A touchscreen sits under a window in a robot's plastic top. Two supports, at x = ±74, must hold it up against the window and also fasten the whole top to the frame.

Datum: robot axis, y forward, z = 0 on the frame's head plate.
1. M4 screws come up through the head plate at y = −139 and 107.
2. The plane of the screen's flat back slopes by 10°, from z = 23 at y = −96 to z = 51 at y = 64. The screen itself ends at y = −90 and y = 61.
3. The top has screw bosses that end at z = 23 (y = −109) and z = 51 (y = 77), for 3.5 mm thread-forming screws from below.
4. A hard press on the screen is 50 N, at worst all on one support.
5. 4,000 a year.

Three levels have to be joined: the head plate, the bosses and the sloping screen. A single strip of steel, 20 mm wide and 2 mm thick, reaches them all with six bends. It is laser cut, bent and zinc plated.

From the rear foot it rises to a short level seat under the first boss. It then follows the screen's back at 10° to a second seat, and drops to the front foot. Level seats let the screws sit square on the bosses.

Clinch nuts M4 in the feet take the screws from under the head plate. The top, with its screen already strapped in, is thus set down and fastened from below, and no screw shows on the outside.

With 50 N in the middle of the 216 mm between its legs, the strip bends with 50 × 216/4 = 2.7 N m, or about 200 MPa. That stays under the steel's 235 MPa, and the screen's flat back spreads the load further.

The part in FreeCAD (millimetres):

```python
"""Screen strap. Heights are from the floor, with the head plate's top at 891; x = 0 is the strap's own middle."""

import math
import FreeCAD as App
import Part
from FreeCAD import Vector

WALL = 3
FLAT_Z, FLAT_TILT = 950, 10


def tan(degrees):
    return math.tan(math.radians(degrees))


THIN = 2
CLINCH_HOLE = {3: 4.2, 4: 5.4, 5: 6.4}
TAPPING_CLEAR = 3.8
HEAD_Z = 889
HEAD_TOP = HEAD_Z + THIN
SCREEN_SIZE = (228, 154, 16)
SCREEN_STRAP_Y = (-148, -124, -96, 64, 92, 116)
SCREEN_BOSS_Y, TOP_SCREW_Y = (-109, 77), (-139, 107)


def under_screen(y):
    """Height of the screen's back face."""
    return FLAT_Z + y * tan(FLAT_TILT) - (WALL + SCREEN_SIZE[2]) / math.cos(math.radians(FLAT_TILT))


SCREEN_BOSS_Z = (under_screen(SCREEN_STRAP_Y[2]), under_screen(SCREEN_STRAP_Y[3]))


def faces_of(line, thickness):
    """The corners of a wall's left and right face, from its mid-thickness points."""
    normals = [Vector(1, 0, 0).cross(b - a).normalize() for a, b in zip(line, line[1:])]
    mitres = [normals[0], *[(a + b) * (1 / (1 + a.dot(b))) for a, b in zip(normals, normals[1:])], normals[-1]]
    return [[p + m * (s * thickness / 2) for p, m in zip(line, mitres)] for s in (1, -1)]


def bent(points, thickness):
    """The section of a sheet along these mid-thickness points, with an inside radius of one thickness."""
    left, right = faces_of(points, thickness)
    left_radii, right_radii = [0], [0]
    for k in range(1, len(points) - 1):
        turns_left = (left[k] - left[k - 1]).cross(left[k + 1] - left[k]).x > 0
        left_radii.append(thickness if turns_left else 2 * thickness)
        right_radii.append(2 * thickness if turns_left else thickness)
    corners = right + left[::-1]
    radii = right_radii + [0, 0] + left_radii[::-1]

    edges = []
    start = corners[0]
    for before, corner, after, radius in zip(corners, corners[1:], corners[2:] + corners[:1], radii[1:]):
        if radius == 0:
            edges.append(Part.LineSegment(start, corner).toShape())
            start = corner
            continue
        u, v = (before - corner).normalize(), (after - corner).normalize()
        half = u.getAngle(v) / 2
        reach = radius / math.tan(half)
        middle = corner + (u + v).normalize() * (radius / math.sin(half) - radius)
        edges.append(Part.LineSegment(start, corner + u * reach).toShape())
        edges.append(Part.Arc(corner + u * reach, middle, corner + v * reach).toShape())
        start = corner + v * reach
    edges.append(Part.LineSegment(start, corners[0]).toShape())
    return Part.Face(Part.Wire(edges))


foot, front, back = HEAD_TOP + THIN / 2, *(z - THIN / 2 for z in SCREEN_BOSS_Z)
y = SCREEN_STRAP_Y
line = [(y[0], foot), (y[1], foot), (y[1], front), (y[2], front), (y[3], back), (y[4], back), (y[4], foot), (y[5], foot)]
strap = bent([Vector(-10, *p) for p in line], THIN).extrude(Vector(20, 0, 0))

holes = [Part.makeCylinder(CLINCH_HOLE[4] / 2, 60, Vector(0, y, HEAD_Z)) for y in TOP_SCREW_Y]
holes += [Part.makeCylinder(TAPPING_CLEAR / 2, 60, Vector(0, y, HEAD_Z)) for y in SCREEN_BOSS_Y]

result = strap.cut(holes)
Part.show(result)
```
